When a centrifuge's lid is pushed shut, a striker under it must drive back a sprung bolt, be caught by it and press the lid switch.

Heights are from the horizontal axis of the 8 mm bolt. Its nose stands 4.5 mm from the striker's vertical axis, retreats to 10.5 mm and pushes with up to 12 N. It is bevelled 20 degrees from the vertical.

The lid's 2 mm sheet has its underside at +27 mm, with a 5.5 mm high M8 nut on top and room for a lock nut below. The switch's button must be pressed from -27 to -29 mm. It lies in a 9 mm hole that starts at -22 mm, below a 24 mm pocket. The lid's hinge is 453 mm behind, at +23.5 mm.

Pulling at the locked lid loads the striker with 92 N. Spills can reach it. Make 300 a year.

All three jobs lie on one axis, so I turn the striker in one piece. Being round, it also works at any angle, and its height can be set by turning it in the lid's nut. Stainless steel 303 turns easily and stands spills.

The cone matches the bolt's 20 degree bevel. It asks 12 x tan 20 = 4 N of the lid before friction, where 45 degrees would ask 12 N. The head is 18 mm across: the bolt reaches 4.5 mm over its ledge, and clears it by 1.5 mm when drawn back.

The tip ends 25 mm below the ledge, at -29 mm. At 5 mm thick it has 2 mm around it in the switch's hole, and the lid's arc shifts it by only 0.8 mm there.

The 8 mm neck is 41 mm long and passes the nut by 2.5 mm. The pull, at most 9 mm off the axis, bends the thread's 6.5 mm core with 92 x 9 / 27 = 31 MPa.

The model, in FreeCAD:

```python
"""Striker. Heights here are from its ledge, which lies 4 mm below the bolt's axis."""

from math import radians, tan

import FreeCAD as App
import Part
from FreeCAD import Vector

STRIKER_D = 18
STRIKER_NECK = 8
STRIKER_HEAD = 25
STRIKER_RAMP = 20
STRIKER_TIP = 5
STRIKER_L = 41

STRIKER_LINE = [(STRIKER_TIP / 2, -STRIKER_HEAD), (STRIKER_TIP / 2, -1.5 - (STRIKER_D - STRIKER_TIP) / 2 / tan(radians(STRIKER_RAMP))), (STRIKER_D / 2, -1.5),
                (STRIKER_D / 2, 0), (STRIKER_NECK / 2, 0), (STRIKER_NECK / 2, STRIKER_L - 1), (STRIKER_NECK / 2 - 1, STRIKER_L)]
profile = [(0, -STRIKER_HEAD), *STRIKER_LINE, (0, STRIKER_L)]

points = [Vector(x, 0, z) for x, z in profile]
section = Part.Face(Part.makePolygon(points + points[:1]))

result = section.revolve(Vector(0, 0, 0), Vector(0, 0, 1), 360)
Part.show(result)
```
